- Purpose: carry 50 ceramic ferrules on a hot block and pass heat into them while their epoxy cures.
- Datum: x = 0 at the strip's inner face, with cables leaving towards -x; y = 0 at mid-length; z = 0 at the block's slot floors.
- The block is 260 mm long, with 21 slots 10.6 wide and 10 deep at 12 mm pitch along y. It may be at 200 °C when the strip goes in cold.
- Ferrules: 2.5 mm in diameter, 5 mm pitch, axes at z = 22.75. Ferrule and bare fibre reach 15 mm past a flange, which needs a stop.
- A cable board joins on the outer side. Its tongue is 4.5 thick and 249.4 long, with its underside at z = 12 and its edge at x = -17. Three M3 screws hold it at x = -21, y = 0 and ±108.
- Two strips share the block's 70 mm width.
- Epoxy is scraped off in service. 800 a year.

Aluminium 6061-T6 carries the heat. The strip is milled from 25 mm square bar in two set-ups.

It stands on the slot floors with 21 teeth, 8.5 mm wide. Their ends give 21 x 8.5 x 25 = 4,460 mm² of contact; a flat underside would touch only the narrow ribs. At 10.3 mm high, the teeth keep the strip 0.3 mm off the ribs. A 180 K difference shifts the end teeth by 0.51 mm, and they have 1.05 mm on each side.

The grooves are 2.7 mm wide and 2.5 mm deep, with rounded bottoms, so ferrules have 0.2 mm of play. They run through a 17 mm rail, which covers ferrule and fibre and stops the flange.

A rebate behind the rail receives the tongue between two 4.5 mm end lugs. Only 1.7 mm of metal remains below it between teeth, so the three M3 holes are placed over teeth.

The model, in build123d:

```python
"""Ferrule strip."""

from build123d import *

BLOCK_L = 260
SLOTS = 21
SLOT_PITCH = 12
PITCH = {3: 0.5, 4: 0.7, 6: 1}  # ISO 261 coarse
FIXTURE_H = 24
FERRULES, FERRULE_PITCH, GROOVE_W, GROOVE_DEEP, GROOVE_R = 50, 5, 2.7, 2.5, 1.2
STRIP_W, RAIL_W, STRIP_END, STRIP_END_R = 25, 17, 4.5, 2.5
TOOTH_GAP, TOOTH_H = 3.5, 10.3  # a cold strip goes into a block at 200 C
LEDGE_H = 12
BOARD_T = FIXTURE_H - LEDGE_H
STRIP_SCREWS, STRIP_TAP = [(-21, k * 9 * SLOT_PITCH) for k in (-1, 0, 1)], 7
UP = (Align.CENTER, Align.CENTER, Align.MIN)
DOWN = (Align.CENTER, Align.CENTER, Align.MAX)


def drill_depth(d, depth):
    """To the drill's point, under a thread of that depth."""
    return round(depth + 2 * PITCH[d] + 0.3 * (d - PITCH[d]), 1)


def tapped_hole(d, depth):
    """A blind tapped hole, from z = 0 down."""
    core, tip = (d - PITCH[d]) / 2, drill_depth(d, depth)
    with BuildPart() as hole:
        with BuildSketch(Plane.XZ):
            Polygon((0, 0), (0, -tip), (core, 0.6 * core - tip), (core, -depth), (d / 2, -depth), (d / 2, 0), align=None)
        revolve(axis=Axis.Z)
    return hole.part


hole = tapped_hole(3, STRIP_TAP)
with BuildPart() as strip:
    with Locations((-STRIP_W / 2, 0, TOOTH_H)):
        Box(STRIP_W, BLOCK_L, FIXTURE_H - TOOTH_H, align=UP)
        with GridLocations(0, SLOT_PITCH, 1, SLOTS):
            Box(STRIP_W, SLOT_PITCH - TOOTH_GAP, TOOTH_H, align=DOWN)
    with BuildSketch(Plane.XY.offset(LEDGE_H)):  # rebate for the board's tongue
        with Locations((-STRIP_W, 0)):
            RectangleRounded(2 * (STRIP_W - RAIL_W), BLOCK_L - 2 * STRIP_END, STRIP_END_R)
    extrude(amount=BOARD_T, mode=Mode.SUBTRACT)
    with BuildSketch(Plane.YZ):  # ferrule grooves
        with Locations((0, FIXTURE_H)), GridLocations(FERRULE_PITCH, 0, FERRULES, 1):
            RectangleRounded(GROOVE_W, 2 * GROOVE_DEEP, GROOVE_R)
    extrude(amount=-STRIP_W, mode=Mode.SUBTRACT)
    with Locations(*[(x, y, LEDGE_H) for x, y in STRIP_SCREWS]):
        add(hole, mode=Mode.SUBTRACT)

result = strip.part
```
